A sheet hood covers the drive on top of a milling machine's ram, and its sloping roof is needed for six hoods a year, in as many pieces as suit. Take the hood's rear edge and centre plane as datum. The side sheets are 3 mm thick with inner faces 800 mm from the centre plane; their top edges climb from 760 mm above the hood's base at the rear to 1,080 mm at 1,790 mm forward. On the centre plane stand a motor, 190 mm square, at 925 mm, and a brake, 200 mm across on a 260 × 220 mm plate, at 1,190 mm. Both must come out upward for service. The roof carries only itself and a hatch, and keeps out dust and coolant mist.

The whole roof would measure 1,606 × 1,818 mm, too wide for a common 1,500 mm sheet. I split it along the centre plane into two halves of 803 × 1,818 mm, each about 32 kg; that makes 12 a year. They reach the side sheets' outer faces.

Both halves are the same piece, one turned over, because nothing on the flat sheet is handed. Mild steel 3 mm thick is enough for a cover and can be welded along the seam.

The service opening lies across the seam, so each half has a notch 220 mm wide and 390 mm long with 40 mm corners. Together they open 440 × 390 mm, centred 1,060 mm from the rear, between motor and brake. Each unit is shifted by up to 50 mm toward the middle as it is lifted out.

The part in CadQuery (millimetres):

```python
"""Hood roof. One half; the hatch's opening lies across the seam.

x = 0 is the seam, on the hood's centre plane; y = 0 is the middle of the slope, 909 mm along it from the rear edge, and y runs forward.
"""

import math
import cadquery as cq

SHEET = 3  # all covers
HATCH_W = 540
HATCH_H = 490
HATCH_LAP = 50
HOOD_W = 1600
HOOD_SHOULDER = 1790
HOOD_REAR_H = 760
HOOD_H = 1080
HOOD_HATCH_Y = 1060
HOOD_RISE = HOOD_H - HOOD_REAR_H
ROOF_L = math.hypot(HOOD_SHOULDER, HOOD_RISE)
ROOF_HATCH = ROOF_L * (HOOD_HATCH_Y / HOOD_SHOULDER - 0.5)

opening = (
    cq.Workplane("XY")
    .box(HATCH_W - 2 * HATCH_LAP, HATCH_H - 2 * HATCH_LAP, SHEET, centered=(True, True, False))
    .edges("|Z")
    .fillet(40)
    .translate((0, ROOF_HATCH, 0))
)

roof = (
    cq.Workplane("XY")
    .box(HOOD_W / 2 + SHEET, ROOF_L, SHEET, centered=(False, True, False))
    .cut(opening)
)

result = roof
```
